A micro servo turns one finger of a robot gripper directly, and the other through a gear on the same shaft. We need that shaft. Measure down from the face of the servo's output boss.

- Servo spline: 4.8 mm across, 20 teeth, 3.2 mm long.
- Cover: a pocket of 9.4 mm down to 1.6 mm, then a hole of 7.7 mm down to 3.0 mm. The cover is fitted after the shaft.
- Finger from 19.4 to 27.2 mm and gear from 35.4 to 43.2 mm. Both have cross-shaped holes for axles 4.7 mm across with ribs of 1.83 mm.
- Between them a fixed beam with a round 4.9 mm hole steadies the shaft.

The servo stalls at 0.176 N m. Pupils pull finger and gear off with up to 15 N, and the spline must not come off with them. 5,000 a year.

The spline alone won't resist a 15 N pull, so the cover has to. A collar 8.8 mm across and 1 mm thick sits in its pocket, with 0.3 mm of play on both sides, and is too big for the 7.7 mm hole.

Below it a sleeve of 7.2 mm runs down to 19.2 mm, just above the finger. It is cored to 3.6 mm, tapering to 3.3 mm, which leaves a wall of 1.8 to 1.9 mm. Round the spline the wall is 1.2 mm. The spline's seat is 0.05 mm smaller than the spline, so it presses on without play.

From there 24 mm of cross axle takes the finger, passes the beam's round hole and ends flush with the gear. The full stall torque acts at the top of that axle, about 176 x 1.83 / 15.5 = 21 MPa. Acetal stands that, and it runs dry in the beam. It is moulded lying down, with a slide for the spline and the core.

The part in FreeCAD (millimetres):

```python
"""Finger shaft. z runs down from the collar's upper face, which lies 0.3 below the face of the servo's boss.

GRIP_SPLINE_Z and GRIP_FOOT_Z, the lower ends of spline and sleeve, count upward from a level 20.7 above the boss's face.
"""

import math
import FreeCAD as App
import Part
from FreeCAD import Vector

Z = Vector(0, 0, 1)
P = 8
AXLE_D = 4.7
AXLE_RIB = 1.83
LEAD_IN = 0.3
DRAFT = 0.55
WALL = 1.6
SLEEVE_PLAY = 0.3
SHAFT_COLLAR_T = 1.0
MICRO_SPLINE = (4.8, 20, 3.2)
GRIP_SPLINE_Z, GRIP_FOOT_Z, GRIP_SLEEVE_D = -23.9, -39.9, 7.2
GRIP_COLLAR_D = 8.8  # keeps the finger shaft behind the cover


def post(d, root, tip, angle=DRAFT):
    """A round boss or core pin along z, d across at its root."""
    height = tip - root
    return Part.makeCone(d / 2, d / 2 - height * math.tan(math.radians(angle)), height, Vector(0, 0, root))


def spline(d, teeth, height, less=0):
    """A toothed prism that stands on z = 0."""
    depth = 0.3
    points = []
    for n in range(2 * teeth):
        r = (d - less) / 2 - depth * (n % 2)
        a = n * math.pi / teeth
        points.append(Vector(r * math.cos(a), r * math.sin(a), 0))
    return Part.Face(Part.makePolygon(points + points[:1])).extrude(Z * height)


def cross_shaft(start, end):
    """A length of cross axle along z with a chamfered end."""
    r = AXLE_D / 2
    height = end - start
    ribs = Part.makeBox(2 * AXLE_D, AXLE_RIB, height, Vector(-AXLE_D, -AXLE_RIB / 2, start))
    ribs = ribs.fuse(Part.makeBox(AXLE_RIB, 2 * AXLE_D, height, Vector(-AXLE_RIB / 2, -AXLE_D, start))).removeSplitter()
    envelope = Part.makeCylinder(r, height - LEAD_IN, Vector(0, 0, start))
    envelope = envelope.fuse(Part.makeCone(r, r - LEAD_IN, LEAD_IN, Vector(0, 0, end - LEAD_IN)))
    # the seam of the round faces lies between the ribs
    return ribs.common(envelope.rotated(Vector(0, 0, 0), Z, 45))


def shaft_adapter(d, length, seat, seat_depth, core_d, stub):
    """A collared sleeve from z = 0 that sits on a motor's or servo's shaft and ends in a cross axle."""
    collar = Part.makeCylinder(GRIP_COLLAR_D / 2, SHAFT_COLLAR_T)
    sleeve = Part.makeCylinder(d / 2, length - SHAFT_COLLAR_T, Vector(0, 0, SHAFT_COLLAR_T))
    body = collar.fuse(sleeve).fuse(cross_shaft(length - 1, length + stub)).removeSplitter()
    return body.cut(seat).cut(post(core_d, seat_depth - 1, length - WALL))


d, teeth, length = MICRO_SPLINE
seat = spline(d, teeth, length - 0.2, 0.05)
shaft = shaft_adapter(GRIP_SLEEVE_D, GRIP_SPLINE_Z + length - SLEEVE_PLAY - GRIP_FOOT_Z, seat, length, d - 1.2, 3 * P)

result = shaft.removeSplitter()
Part.show(result)
```
